This is the top member of a welded square frame round a turning ring, and the crane slings go round it when the whole head, up to 1 t, is lifted. Measured from the ring's axis, its outer face is 950 mm up. At 530 mm to each side it meets sloping steel channels, 200 wide, 75 deep and 9 thick, that fall away at 45°. Cover sheets lie on one face or both, 100 mm from the middle plane. Their M6 screws sit 915 mm up at 250 mm to each side, and 886 mm up at 25 mm to each side. The ring and its chain need everything below 870 mm. We make 120 a year for dusty welding shops.

The ends must meet 200 × 75 × 9 channels edge to edge, so the beam is the same hot-rolled channel in S235, open toward the ring. A 45° corner shared by two members gives a 22.5° mitre at each end. Along its back the beam is 1,060 long. Its flange tips come to 875 above the axis, 5 clear of the ring's room.

Lifting is the worst load. With all 9.8 kN at mid-span and the ends taken as free, the section through the holes near the middle sees 4,905 × 505 / 21,400 = 116 MPa, half the yield. Two slings set apart give less.

The sheet screws go straight into the flanges: 9 mm of steel holds nine turns of M6, so no nuts are needed inside. Both flanges get the same four threads, so the beam fits either way round. It is sawn to the mitres, drilled and tapped, with the sheets as templates.

CAD program (FreeCAD, mm):

```python
"""Top beam, drawn upside down: z = 0 is its outer face, 950 above the ring's axis, and Z points down to the ring."""

from math import radians, tan

import FreeCAD as App
import Part
from FreeCAD import Vector

FRAME, CORNER = 1900, 420
HALF = FRAME / 2
CHANNEL_W, CHANNEL_H, CHANNEL_T = 200, 75, 9  # hot-rolled; its flanges' taper and root radii are left out
BEAM_L = FRAME - 2 * CORNER
SLOPE_MITRE = 22.5
FLANGE_Y = CHANNEL_W / 2
SHEET_SCREW_R, SHEET_SCREW_PITCH = 915, 500
SEAM_SCREW_R = 886
SEAM_SCREW_PITCH = 50
FLANGE_SCREWS = ((SHEET_SCREW_R, SHEET_SCREW_PITCH), (SEAM_SCREW_R, SEAM_SCREW_PITCH))


def channel(length, start, end):
    """A frame member along X, its back on z = 0, mitred at both ends."""
    y = -CHANNEL_W / 2
    points = [
        Vector(-length / 2, y, 0),
        Vector(length / 2, y, 0),
        Vector(length / 2 - CHANNEL_H * tan(radians(end)), y, CHANNEL_H),
        Vector(CHANNEL_H * tan(radians(start)) - length / 2, y, CHANNEL_H),
    ]
    outside = Part.Face(Part.makePolygon(points + points[:1])).extrude(Vector(0, CHANNEL_W, 0))
    inside = Part.makeBox(length, CHANNEL_W - 2 * CHANNEL_T, CHANNEL_H,
                          Vector(-length / 2, y + CHANNEL_T, CHANNEL_T))
    return outside.cut(inside)


length = BEAM_L
start = SLOPE_MITRE
end = SLOPE_MITRE
middle = 0

member = channel(length, start, end)
holes = []
for radius, pitch in FLANGE_SCREWS:  # one piece serves for sheets on one face or both, so an open face has these threads too
    for x in (middle - pitch / 2, middle + pitch / 2):
        holes.append(Part.makeCylinder(6 / 2, 2 * FLANGE_Y, Vector(x, -FLANGE_Y, HALF - radius), Vector(0, 1, 0)))

result = member.cut(holes)
Part.show(result)
```
